A cleated conveyor carries loose bottles, up to 90 mm across, up a slope. This part walls in one side of it.

- Datum: the line through the roller axes, from the tail roller. It runs 640 mm level, climbs 847 mm at 31°, then runs level again. The belt's top is 32 mm above it.
- The 3 mm side plate ends 42 mm above the line, but rises round the axle screw in a lobe of 26 mm radius. It has M5 threads 34 mm above it, at 80 and 500 mm along the level and 300, 920 and 1,540 mm up the slope.
- An M8 axle screw passes at 622.8 mm along, 62 mm up.
- A cover is screwed on from outside with M5, 127 mm above the line, 290 and 1,050 mm up the slope.
- The next guide starts 2,042.7 mm from the tail.
- An inner rail hangs from its inside face, 58 mm in.
- Wiped daily; 120 a year.

The wall has to follow a bent line 2.3 m long and carry little more than leaning bottles. A flat laser-cut sheet does that without a fold or a joint, and the same blank serves either side of the belt.

It is 1.21 mm 304 stainless. The lower edge runs 25 mm above the roller line, so it laps the side plate by 17 mm and takes the five screws in 5.5 mm holes. The upper edge is at 143 mm, 111 mm above the belt, which keeps a 90 mm bottle in.

A 9 mm hole passes the axle screw. Two 7 mm holes take rivet nuts for the cover, since nobody can reach a nut inside. The head end is cut upright, 0.5 mm short of the next guide, so the two butt without a step. The inner rail's studs are welded on, so they need no holes.

The part in CadQuery (millimetres):

```python
"""Incline guide."""

import math
import cadquery as cq

SKIN = 1.21
CLEAR = {4: 4.5, 5: 5.5, 6: 6.6, 8: 9, 10: 11, 12: 13.5}
RIVET_NUT = {4: (6, 10, 6), 5: (7, 12, 8), 6: (9, 14, 8)}  # across, long, threaded
Z = cq.Vector(0, 0, 1)
SIDES = (-1, 1)


def tan(angle):
    return math.tan(math.radians(angle))


ROLLER = 60
BELT_T = 2
FRAME_END = 42
GUIDE_SCREW, GUIDE_LAP = 34, 25
RETURN_SLOPE, RETURN_RISE, RETURN_TAIL, RETURN_HEAD = 31, 847, 640, 555
RETURN_KNEE = RETURN_TAIL + RETURN_RISE / tan(RETURN_SLOPE)
RETURN_PATH = [
    cq.Vector(0, 0, 0),
    cq.Vector(RETURN_TAIL, 0, 0),
    cq.Vector(RETURN_KNEE, RETURN_RISE, 0),
    cq.Vector(RETURN_KNEE + RETURN_HEAD, RETURN_RISE, 0),
]
RETURN_GUIDE = 143
SHOE_D = 60
COVER_RUN, COVER_LAP, COVER_SCREW = (230, 1110), 28, 380  # the cover: its ends along the incline, its lap down this wall, its screws either way from its middle
RETURN_GUIDE_SCREWS = [(0, 80), (0, 500), (1, 300), (1, 920), (1, 1540)]


def on_run(path, run, distance, above=0):
    """A point at a distance along one run of a path, and above it."""
    way = (path[run + 1] - path[run]).normalized()
    return path[run] + way * distance + Z.cross(way) * above


def beside(path, above, past=0):
    """The corners of the line that runs parallel to a path, and past its ends."""
    ways = [(b - a).normalized() for a, b in zip(path, path[1:])]
    line = [
        point + Z.cross(a + b) * (above / (1 + a.dot(b)))
        for point, a, b in zip(path, [ways[0], *ways], [*ways, ways[-1]])
    ]
    line[0], line[-1] = line[0] - ways[0] * past, line[-1] + ways[-1] * past
    return [(point.x, point.y) for point in line]


def guide_holes(path, screws):
    return [on_run(path, run, distance, GUIDE_SCREW) for run, distance in screws]


def shoe_spots():
    """The axles of the wheels that hold the belt down at the lower knee, and its return run up at the upper one. Only the first one's screw passes through this wall."""
    reach = ROLLER / 2 + BELT_T + SHOE_D / 2
    return [beside(RETURN_PATH, reach)[1], beside(RETURN_PATH, -reach)[2]]


def cover_holes():
    return [
        on_run(RETURN_PATH, 1, sum(COVER_RUN) / 2 + end * COVER_SCREW, RETURN_GUIDE - COVER_LAP / 2 - 2)
        for end in SIDES
    ]


def make_incline_guide():
    low, high = beside(RETURN_PATH, GUIDE_LAP, FRAME_END), beside(RETURN_PATH, RETURN_GUIDE, FRAME_END)
    seam = low[2][0] - 0.5
    return (
        cq.Workplane("XY")
        .polyline([low[0], low[1], (seam, low[2][1] - 0.3), (seam, high[2][1]), high[2], high[1], high[0]])
        .close()
        .pushPoints(guide_holes(RETURN_PATH, RETURN_GUIDE_SCREWS))
        .circle(CLEAR[5] / 2)
        .pushPoints(shoe_spots()[:1])
        .circle(CLEAR[8] / 2)
        .pushPoints(cover_holes())
        .circle(RIVET_NUT[5][0] / 2)
        .extrude(SKIN)
        .edges("|Z")
        .edges("<X")
        .fillet(6)
    )


result = make_incline_guide()
```
